In a small screw-driven carriage, a sprung half nut engages the lead screw from one side, and a button releases it. One of these parts sits on each side of the nut. It stops the nut at its proper depth, keeps it from turning, and backs the screw.

- Datum: the screw's axis and the carriage's middle plane. The aluminium carriage is 16 mm thick.
- Screw: 6.35 mm over its crests, greased, up to 38 rpm. It must turn free when unloaded.
- Seat: a 9 mm reamed hole on the screw's axis, its mouths chamfered 0.3 mm to lead the part in. A 10 mm hole for the nut crosses it in the middle plane.
- Each side of the nut has a recess 8.3 mm wide, its floor 3.1 mm from the middle plane. The recess must stop against a surface 4.1 mm behind the axis.
- Loads: 40 N from the nut's spring, and 23 N sideways from the screw, both shared by two guides.
- Nothing may stand out of the carriage.
- 1600 a year.

One stepped bush does all three jobs. Its seat is 9.04 mm across and 2.9 mm long, pressed in flush with the carriage's face. It ends 5.1 mm from the middle plane, just short of the nut's hole.

From there a nose of 8.2 mm reaches 1.9 mm further, into the nut's recess. Its flank lies 4.1 mm from the axis, where the nut must stop. In a recess 8.3 mm wide it also keeps the nut from turning. It ends 0.1 mm short of the floor, so the drive's thrust doesn't pass through it.

The bore of 6.45 mm closes by about 0.02 mm at the seat as this is pressed in, and still leaves 0.04 mm round the screw. The screw idles free, and touches only when the flanks push it aside.

Nose, seat and bore are turned in one chucking. The seat places the nose in the carriage, so any runout between these two would shift the nut's depth, and a bore out of true would use up the screw's clearance. Phosphor bronze suits a slow, greased steel screw, and the 0.9 mm wall of the nose carries its 20 N easily.

The part in CadQuery (millimetres):

```python
"""Screw guide. From z = 0: the nose that stops the half nut, then the seat, which is pressed in flush."""

import cadquery as cq

LEAD_IN, EDGE, PRESS = 0.3, 0.3, 0.04           # chamfers of bores and of edges; interference of the seat in the carriage
BUSH_SEAT = 9
GUIDE_BORE = 6.45
GUIDE_SEAT = 2.9
GUIDE_NOSE = (8.2, 1.9)


def shaft(*steps):
    """Lengths of (diameter, length) one after the other from z = 0, both ends chamfered."""
    part = cq.Workplane("XY")
    z = 0
    for d, length in steps:
        part = part.union(cq.Workplane("XY", origin=(0, 0, z)).circle(d / 2).extrude(length))
        z += length
    return part.faces("<Z or >Z").edges().chamfer(EDGE)


def bush(bore, *steps, lead=LEAD_IN):
    part = shaft(*steps).faces(">Z").workplane().hole(bore)
    return part.edges(cq.selectors.RadiusNthSelector(0)).chamfer(lead)


GUIDE_STEPS = [GUIDE_NOSE, (BUSH_SEAT + PRESS, GUIDE_SEAT)]

result = bush(GUIDE_BORE, *GUIDE_STEPS)
```
